A hoist's hook has a sheet-steel latch that a sling pushes inward and that must close behind it by itself.

- The latch turns on a 5 mm pin through a lug on the hook. The lug is 9 mm thick.
- Its two cheeks are 24 mm apart inside, so 7.5 mm is free on each side of the lug.
- The inner face of its back runs 7.5 mm from the pin's axis. Its tip is 62 mm from the pin.
- It opens by 66 degrees.
- Closing force at the tip: at least 3 N when shut.
- The spring needs a hold on the hook, but the lug has no hole for one.
- The lug's edge on the side of the latch's tip is straight and runs 6.5 mm from the pin's axis. With the latch shut, it is 15 degrees off square to the latch's back, and leans away from the tip as it nears the hook's body.
- Rain, mud and thousands of openings.
- Two hooks on each hoist: 4,000 springs a year.

With free space on both sides of the lug, I use a double torsion spring: one wire, a coil on each side, and a bridge between them that lies across the lug. The bridge takes the reaction, so the hook needs no hole, and the latch is pushed evenly.

The wire is 1.3 mm spring steel, coiled and bent. Each coil has about 4.4 turns and takes 7.2 of the 7.5 mm beside the lug. Its mean diameter is 12 mm, so the outside stays just under the latch's back. The legs are 36 mm long and press on that back well out from the pin.

Each coil is wound up by 38 degrees at assembly. The model shows the spring as fitted, with the latch shut and the legs 48 degrees from the bridge's arms. It must be made with 86 degrees between them: bent to the model's shape, it would have no preload and would not hold the latch shut. At about 161 N mm per radian, the two give 214 N mm, or roughly 3.4 N at the tip. Fully open they are wound by 104 degrees, and the wire sees about 1,360 MPa, which is high but usual for spring wire this thin.

The model, in CadQuery:

```python
"""Latch spring. A double spring, with a coil on each side of the hook's lug. Each is wound up by the preload between the bridge and its leg: together 3.4 N at the latch's tip.
Drawn as fitted, with the latch shut: the legs stand 48 degrees from the bridge's arms. Free, they stand at 86 degrees."""

from math import cos, pi, radians, sin
import cadquery as cq

LATCH_PIN = 5
SPRING_WIRE, LEG, LEG_ANGLE = 1.3, 36, 1  # the legs' tips press on the latch's back
COIL_R = 6
COIL_PITCH = 1.35
COIL_Z = 5.3
BRIDGE_LEG = 7
BRIDGE_R = 2
BRIDGE_ANGLE = -47


def polar(r, angle):
    return r * cos(radians(angle)), r * sin(radians(angle))


COIL_TURN = 4 * 360 + 180 + BRIDGE_ANGLE - LEG_ANGLE
COIL_AT = cq.Vector(COIL_R - (SPRING_WIRE + LATCH_PIN) / 2 - 0.05, 0)  # the coils bear on the pin


def latch_spring_wire():
    """Points along one half of the wire, from the bridge, which lies across the hook's lug, to the tip of the leg."""
    start, out = COIL_AT + cq.Vector(polar(COIL_R, BRIDGE_ANGLE - 90)), cq.Vector(polar(1, BRIDGE_ANGLE))
    bend = [start + out * (BRIDGE_LEG + BRIDGE_R * cos(t)) + cq.Vector(0, 0, COIL_Z - BRIDGE_R + BRIDGE_R * sin(t)) for t in (0, pi / 4, pi / 2)]
    coil = [COIL_AT + cq.Vector(*polar(COIL_R, BRIDGE_ANGLE - 90 - COIL_TURN * k / 48), COIL_Z + COIL_PITCH * COIL_TURN / 360 * k / 48) for k in range(49)]
    return bend, coil, coil[-1] + cq.Vector(polar(LEG, LEG_ANGLE))


bend, coil, tip = latch_spring_wire()
run = coil[0] - bend[-1]
leg = tip - coil[-1]
path = cq.Wire.assembleEdges(
    [
        cq.Edge.makeThreePointArc(*bend),
        cq.Edge.makeLine(bend[-1], coil[0]),
        cq.Edge.makeLine(coil[-1], tip),
        cq.Edge.makeSpline(coil, tangents=[run.normalized(), leg.normalized()], scale=False),
        cq.Edge.makeLine(bend[0], cq.Vector(bend[0].x, bend[0].y, 0)),
    ]
)
spring = (
    cq.Workplane(cq.Plane(origin=tip, normal=leg))
    .circle(SPRING_WIRE / 2)
    .sweep(path, transition="transformed")
    .mirror("XY", union=True)
)

result = spring
```
